- Seals the slide hatch of an outdoor projector to IP64; the owner opens it a few times a year.
- Datum: centre of the hatch, x and y in its plane.
- On one side is a cover with a flat rebate, 31.4 × 36.9 mm, whose corners are cut back to pass 2.3 mm inside the screws at x = ±13.5, y = ±16.
- On the other is a flat collar round an opening of 26.8 × 32.3 mm, its corners cut back 4.6 mm inside the same screws.
- Closed gap between them: 1.55 mm, fixed by a hard stop.
- The cover is thin and bows slightly between its screws.
- The seal must not get lost when the cover is off.
- Frost to a warm evening; 100,000 a year.

A ring that passes inside the screws keeps their holes out of the wet path. I cut it from 2 mm EPDM sheet, which stands weather and frost. In the 1.55 mm gap it is squeezed by 0.45 mm, or 22%. Midway between the screws the cover's bow leaves about 16% by estimate, which a spray test has to confirm.

The sheet is self-adhesive, so the ring stays in the cover when the hatch is opened.

The collar's land under the ring is only about 2.1 mm wide. A ring that narrow would be floppy to cut and to place, so I make it 3.1 mm wide and let the inner 1 mm hang over the opening. The outer edge stays 0.2 mm clear of the rebate's wall, and the corners follow the same path round the screws.

CAD program (CadQuery, mm):

```python
"""Hatch gasket."""

import math
import cadquery as cq

HATCH_L = 34
HATCH_W = 39.5
HATCH_SCREWS = [(x, y) for x in (-13.5, 13.5) for y in (-16, 16)]
GASKET_T = 2
GASKET_OUT, GASKET_IN = 1.5, 4.6  # from the hatch's edge


def screw_corners(radius):
    """The hatch's four corners, from this radius round each screw outward."""
    return (
        cq.Workplane("XY")
        .pushPoints([(x + math.copysign(3, x), y + math.copysign(3, y)) for x, y in HATCH_SCREWS])
        .rect(2 * radius + 6, 2 * radius + 6)
        .extrude(GASKET_T)
        .edges("|Z")
        .fillet(radius)
    )


def hatch_outline(inset):
    """The hatch's edge, set in, which passes inside the screws."""
    return (
        cq.Workplane("XY")
        .rect(HATCH_L - 2 * inset, HATCH_W - 2 * inset)
        .extrude(GASKET_T)
        .cut(screw_corners(inset + 1))
    )


result = hatch_outline(GASKET_OUT).cut(hatch_outline(GASKET_IN))
```
